Our solar robot wears its panel on its head, and the same piece is the skull of the kit's dinosaur, eyes included. Heights count from the flat top of the face, lengths from the middle of two tongues that rise 5.6 mm out of it. The tongues are 4.8 mm long, 2.8 wide, centred 2 mm each side of the middle, with slight grip ribs. The face can also bear load about 10 to 11.5 mm each side, at 3 to 8 mm in front and 12 to 16 behind. The panel is 40 x 25 x 2.6 mm, long way front to back, on two foam strips 5.5 x 20 x 1 mm. Two 0.6 mm leads run from its back to a motor, 6 x 15 mm, already soldered on. A child presses down with 20 N, and pulls the head off to rebuild. We need 200,000 a year.

A flat seat on top turns the panel to the sky. Its floor is 42.5 x 25.6 mm and lies 9.2 mm above the face, with low ridges that place the foam strips. Below it is an ABS shell about 1.3 mm thick, some 52 mm long and 38 wide. The rim round the seat has the dinosaur's eyes sunk 0.2 mm into its sides. Solid, it would be up to 4.5 mm thick and leave sink marks on the skull's outside, so grooves from below core its front and sides to walls of 1.1 to 1.7 mm. The sides lean in, and the grooves end before they are narrower than 0.5 mm, as a thinner blade in the mould would be weak. The crest above them, the rim's rear and its corners stay up to about 3 mm thick, and a slight sink may still show there.

Three windows open the floor. The motor goes down through the rear one on its leads before the panel is stuck. In the same window two hooks leave slots of 0.55 mm, which clamp the 0.6 mm leads so that a pull doesn't reach the solder.

Two sockets take the tongues and hold by friction. For a press, four ribs, 1.1 mm thick, stand on the face's bearing places, wide of the tongues. Even on their 20 mm² alone, 20 N is 1 MPa.

The model, in CadQuery:

```python
"""Head. Z = 0 is the skull's lower edge, 4.2 mm below the face's flat top (FACE_TOP - HEAD_RISE); Y runs back from the tongues' middle."""

from math import atan2, cos, degrees, radians, sin, tan
import cadquery as cq

WALL = 1.2
DRAFT, LEAST_DRAFT = 1, 0.7
SLIP = 0.1
LEAD_IN = 0.3  # lead-in chamfers
BLEND = 0.6  # outside edges
LEAD_D = 0.6
LEAD_PINCH = LEAD_D - 0.05  # the head's slots clamp the leads, so no pull reaches the solder
HEAD_RISE, HEAD_WALL, HEAD_CORNER = 41.9, 1.3, 1.8
HEAD_ROWS = {0: (-22.4, (17.3, -20), (19.2, -7.4), (18.4, 9), (16.3, 28.3), 29.4),
             9: (-21.4, (16.9, -19), (18.9, -7.4), (18.1, 9), (16, 28), 29.1),
             20: (-18.5, (15.6, -16.3), (18.5, -7.4), (17.7, 9), (15.6, 27.6), 28.7)}
TEMPLE_ROWS = {8: ((20.4, -25), (19.4, 4), (16, 32)), 20: ((13.4, -25), (14.2, 4), (14.2, 32))}
HEAD_TOP = [(-26, 15.9), (1.2, 16.3), (4, 18.6), (17, 17.5), (33, 15)]
HEAD_HEM = [(-26, 0), (-1, 0), (2.5, 1.7), (11.5, 1.7), (18.5, 7.8), (22, 6.4), (33, 6.4)]
HEM_NOTCH, HEM_NOTCH_R = -6, 1.4
EYE, EYE_DEPTH, TEAR_WIDTH = [(6.3, 17), (3.9, 14.2), (4.8, 11.4), (7.8, 11.4), (8.7, 14.2)], 0.2, 0.7
BROW_NOTCH = [(13.4, 4.8, -20.4), (17, 6.6, -17.9)]  # height, half width, back
SEAT_FRONT, SEAT_REAR, SEAT_HALF, SEAT_Z = -16.1, 26.4, 12.8, 13.4
SEAT_WINDOWS = [(10.4, -13.7, -3.8), (6.7, 4.2, 13.7), (6.7, 16.7, 26)]  # half width, from, to
SPONGE = (5.5, 20, 1)
SPONGE_AT = (9.8, 10)
SEAT_SLOT = (5, 2)
# Grooves from below core the seat's rim: the wall between them and the seat; the front one's half width, and the side ones' ends
RIM_WALL, RIM_GROOVES = 1.1, (11, -16.2, 24.5)
RIM_ROOF = [(-20.5, 11), (-18.1, 14.45), (2, 14.8), (4, 16), (15, 15.2), (26, 13)]  # back, height: it keeps clear of the brow's notch
LEAD_SLOT, SLOT_HOOK, HOOK_ARM = (SEAT_WINDOWS[2][0] - LEAD_PINCH / 2, 23.4), (20.4, 25), 1.1  # the hook's root and tip
HEAD_TUBE_X, HEAD_TUBE_D, HEAD_TUBE_BORE = 8, 4.8, 2.5
TONGUE, TONGUE_X, TONGUE_ROOT = (4.8, 2.8, 6.1), 2, 0.5  # a tab on each face half
HEAD_RESTS = [(10.5, 11.6, -8.3, -3.2), (10.2, 11.3, 12, 16.2)]
FACE_TOP = 46.1


def polar(radius, angle, origin=(0, 0)):
    return origin[0] + radius * cos(radians(angle)), origin[1] + radius * sin(radians(angle))


def bearing(a, b):
    return degrees(atan2(b[1] - a[1], b[0] - a[0]))


def box(x0, x1, y0, y1):
    return [(x0, y0), (x1, y0), (x1, y1), (x0, y1)]


def oblong(length, width, at=(0, 0)):
    return box(at[0] - length / 2, at[0] + length / 2, at[1] - width / 2, at[1] + width / 2)


def shrunk(points, by):
    """The polygon with each side moved inward, counter-clockwise."""
    if sum(a[0] * b[1] - b[0] * a[1] for a, b in zip(points, points[1:] + points[:1])) < 0:
        points = points[::-1]
    moved = []
    for before, corner, after in zip(points[-1:] + points[:-1], points, points[1:] + points[:1]):
        first = bearing(before, corner)
        bend = (bearing(corner, after) - first + 180) % 360 - 180
        moved.append(polar(by / cos(radians(bend / 2)), first + 90 + bend / 2, corner))
    return moved


def outline(points, radius=0, inset=0, z=0):
    """A closed wire of straight sides at a height."""
    wire = cq.Wire.makePolygon([cq.Vector(x, y, 0) for x, y in shrunk(points, inset)], close=True)
    if radius:
        face = cq.Face.makeFromWires(wire)
        wire = face.fillet2D(radius, face.Vertices()).outerWire()
    return wire.moved(cq.Location(cq.Vector(0, 0, z)))


def depth_in(side, point):
    """How far a point lies inside a side (start, through, end), and the direction out."""
    start, through, end = side
    if through is None:
        out = (end - start).cross(cq.Vector(0, 0, 1)).normalized()
        return (start - point).dot(out), out
    centre = cq.Edge.makeThreePointArc(start, through, end).arcCenter()
    return (start - centre).Length - (point - centre).Length, (point - centre).normalized()


def bowed_outline(points, radius, inset=0, z=0):
    """A closed wire of lines and arcs with rounded corners, moved inward. An entry (corner, point) leaves its corner on an arc through that point."""
    entries = [p if isinstance(p[0], tuple) else (p, None) for p in points]
    sides = [(cq.Vector(*start), cq.Vector(*through) if through else None, cq.Vector(*end))
             for (start, through), (end, _) in zip(entries, entries[1:] + entries[:1])]

    # each corner's round: its centre, and the directions to where it meets the two sides
    corners = []
    for before, after in zip(sides[-1:] + sides[:-1], sides):
        centre = after[0]
        for _ in range(12):
            (d1, n1), (d2, n2) = depth_in(before, centre), depth_in(after, centre)
            e1, e2, det = d1 - radius, d2 - radius, n1.x * n2.y - n1.y * n2.x
            centre = centre + cq.Vector((e1 * n2.y - e2 * n1.y) / det, (e2 * n1.x - e1 * n2.x) / det, 0)
        corners.append((centre, n1, n2))

    r, edges = radius - inset, []
    for side, (centre, n1, n2), (following, n3, _) in zip(sides, corners, corners[1:] + corners[:1]):
        first, last = centre + n2 * r, following + n3 * r
        edges.append(cq.Edge.makeThreePointArc(centre + n1 * r, centre + (n1 + n2).normalized() * r, first))
        if side[1] is None:
            edges.append(cq.Edge.makeLine(first, last))
        else:
            middle = (first + last) * 0.5
            depth, out = depth_in(side, middle)
            edges.append(cq.Edge.makeThreePointArc(first, middle + out * (depth - inset), last))
    return cq.Wire.assembleEdges(edges).moved(cq.Location(cq.Vector(0, 0, z)))


def tiers(points, levels, radius=0):
    """A ruled loft of one outline through (height, inset) levels."""
    return cq.Solid.makeLoft([outline(points, radius, inset, z) for z, inset in levels], True)


def slope(height, draft=DRAFT):
    return abs(height) * tan(radians(draft))


def block(points, start, end, radius=0, inset=0, draft=DRAFT):
    """A prism along Z that narrows toward its end."""
    return tiers(points, [(start, inset), (end, inset + slope(end - start, draft))], radius)


def across(points):
    """A prism along X, through the whole head."""
    return cq.Workplane("YZ", origin=(-40, 0, 0)).polyline(points).close().extrude(80)


def post(at, d, start, end, draft=DRAFT):
    """A round post along Z that narrows toward its end."""
    return cq.Solid.makeCone(d / 2, d / 2 - slope(end - start, draft), abs(end - start),
                             cq.Vector(*at, start), cq.Vector(0, 0, end - start))


def head_body(inset=0):
    """The skull before its top and hem are cut: bowed brow, flat cheeks, temples that lean in."""
    def left(point):
        return -point[0], point[1]

    def plan(z, brow, corner, cheek, flank, rear, nape):
        sides = [(left(corner), (0, brow)), corner, (cheek, flank), (rear, (0, nape)), (left(rear), left(flank)), left(cheek)]
        return bowed_outline(sides, HEAD_CORNER, inset, z)

    def temples(z, front, middle, rear):
        return outline([(front, middle), rear, (left(rear), left(middle)), left(front)], 0, inset * 1.1, z) \
            if False else temple_wire(z, front, middle, rear)

    def temple_wire(z, front, middle, rear):
        points = [front, middle, rear, left(rear), left(middle), left(front)]
        sides = [(left(front), None), (front, middle), (rear, None), (left(rear), left(middle))]
        del points
        path = [(cq.Vector(*start), cq.Vector(*through) if through else None, cq.Vector(*end))
                for (start, through), (end, _) in zip(sides, sides[1:] + sides[:1])]
        by, corners = inset * 1.1, []
        for before, after in zip(path[-1:] + path[:-1], path):
            corner = after[0]
            for _ in range(12):
                (d1, n1), (d2, n2) = depth_in(before, corner), depth_in(after, corner)
                e1, e2, det = d1 - by, d2 - by, n1.x * n2.y - n1.y * n2.x
                corner = corner + cq.Vector((e1 * n2.y - e2 * n1.y) / det, (e2 * n1.x - e1 * n2.x) / det, 0)
            corners.append(corner)
        edges = []
        for side, first, last in zip(path, corners, corners[1:] + corners[:1]):
            if side[1] is None:
                edges.append(cq.Edge.makeLine(first, last))
            else:
                halfway = (first + last) * 0.5
                depth, out = depth_in(side, halfway)
                edges.append(cq.Edge.makeThreePointArc(first, halfway + out * (depth - by), last))
        return cq.Wire.assembleEdges(edges).moved(cq.Location(cq.Vector(0, 0, z)))

    low, high = TEMPLE_ROWS.values()
    under = [(a[0] + (a[0] - b[0]) * 0.75, a[1]) for a, b in zip(low, high)]
    skull = cq.Solid.makeLoft([plan(z, *row) for z, row in HEAD_ROWS.items()])
    return cq.Workplane(obj=skull).intersect(cq.Solid.makeLoft([temples(-1, *under), temples(20, *high)], True))


def head_room(inset):
    """The hollow: flat under the seat's floor, with a groove up into the rim's front and each side."""
    half, start, end = RIM_GROOVES
    x, y = SEAT_HALF + RIM_WALL, SEAT_FRONT - RIM_WALL
    solid = [(half, y), (half, -30), (30, -30), (30, start), (x, start), (x, end), (30, end), (30, 40)]
    return (
        head_body(inset)
        .cut(block([*solid, *((-u, v) for u, v in solid[::-1])], SEAT_Z - inset * WALL / HEAD_WALL, 21, draft=-DRAFT))
        .cut(across([*RIM_ROOF, (RIM_ROOF[-1][0], 25), (RIM_ROOF[0][0], 25)]))
    )


under, foot = SEAT_Z - WALL, FACE_TOP - HEAD_RISE
slot, (root, tip) = LEAD_SLOT[0] - LEAD_PINCH / 2, SLOT_HOOK
hook = [(slot + 1, root), (slot - HOOK_ARM, root), (slot - HOOK_ARM, tip), (slot - LEAD_IN, tip), (slot, tip - 2 * LEAD_IN), (slot, root + HOOK_ARM), (slot + 1, root + HOOK_ARM)]

# the dinosaur's eye and the line below it
tear_y, tear_z = EYE[0][0] + 0.3, 5.5
tear = across(oblong(TEAR_WIDTH, 13, (tear_y, tear_z))).rotate((0, tear_y, tear_z), (1, tear_y, tear_z), 3)
marks = across(EYE).union(tear).cut(head_body(EYE_DEPTH))

front, step, crest, middle, rear = HEAD_TOP
sky = (
    cq.Workplane("YZ", origin=(-25, 0, 0))
    .moveTo(*front)
    .lineTo(*step)
    .lineTo(*crest)
    .threePointArc(middle, rear)
    .lineTo(rear[0], 25)
    .lineTo(front[0], 25)
    .close()
    .extrude(50)
)
head = (
    head_body()
    .cut(sky)
    .edges()
    .filter(lambda e: e.BoundingBox().zmin > front[1] and e.BoundingBox().ylen >= 0.01)
    .fillet(BLEND)
)
head = head.cut(marks).cut(head_room(HEAD_WALL))
head = head.cut(across([*HEAD_HEM, (HEAD_HEM[-1][0], -2), (HEAD_HEM[0][0], -2)]))
head = head.cut(cq.Workplane("YZ", origin=(-25, HEM_NOTCH, 0)).circle(HEM_NOTCH_R).extrude(50))
head = head.cut(cq.Solid.makeLoft([outline(box(-w, w, HEAD_TOP[0][0], y), z=z) for z, w, y in BROW_NOTCH], True))

# panel seat
head = head.cut(block(box(-SEAT_HALF, SEAT_HALF, SEAT_FRONT, SEAT_REAR), SEAT_Z, 21, 0.4, draft=-DRAFT))
for half, start, end in SEAT_WINDOWS:
    head = head.cut(block(box(-half, half, start, end), under - 0.5, SEAT_Z, 0.4, draft=0))
for way in (-1, 1):
    x, y = way * SPONGE_AT[0], SPONGE_AT[1]
    for end in (-1, 1):
        head = head.union(block(oblong(SPONGE[0], 1, (x, y + end * (SPONGE[1] / 2 + 0.8))), SEAT_Z, SEAT_Z + 0.5, draft=0))
    head = head.union(block([(way * u, v) for u, v in hook], under, SEAT_Z, draft=0))
    for rest in HEAD_RESTS:
        head = head.union(block([(way * u, v) for u, v in box(*rest)], foot, under, draft=-LEAST_DRAFT))
    head = head.union(post((way * HEAD_TUBE_X, 0), HEAD_TUBE_D, under, foot))
    head = head.cut(post((way * HEAD_TUBE_X, 0), HEAD_TUBE_BORE, foot, under, LEAST_DRAFT))

# a socket for the tongue of each face half
head = head.union(block(oblong(2 * TONGUE_X + TONGUE[1], TONGUE[0]), under, foot, 0.5, -WALL - 0.1))
socket_rows = [(TONGUE_ROOT, -LEAD_IN), (TONGUE_ROOT + LEAD_IN, 0), (under - foot + TONGUE_ROOT, 0)]
socket_levels = [(foot - TONGUE_ROOT + z, inset + slope(z, LEAST_DRAFT)) for z, inset in socket_rows]
for way in (-1, 1):
    head = head.cut(tiers(oblong(TONGUE[1] + SLIP, TONGUE[0] + SLIP, (way * TONGUE_X, 0)), socket_levels))
head = head.cut(block(oblong(*SEAT_SLOT), under, SEAT_Z, 0.3, draft=0))

result = head
```
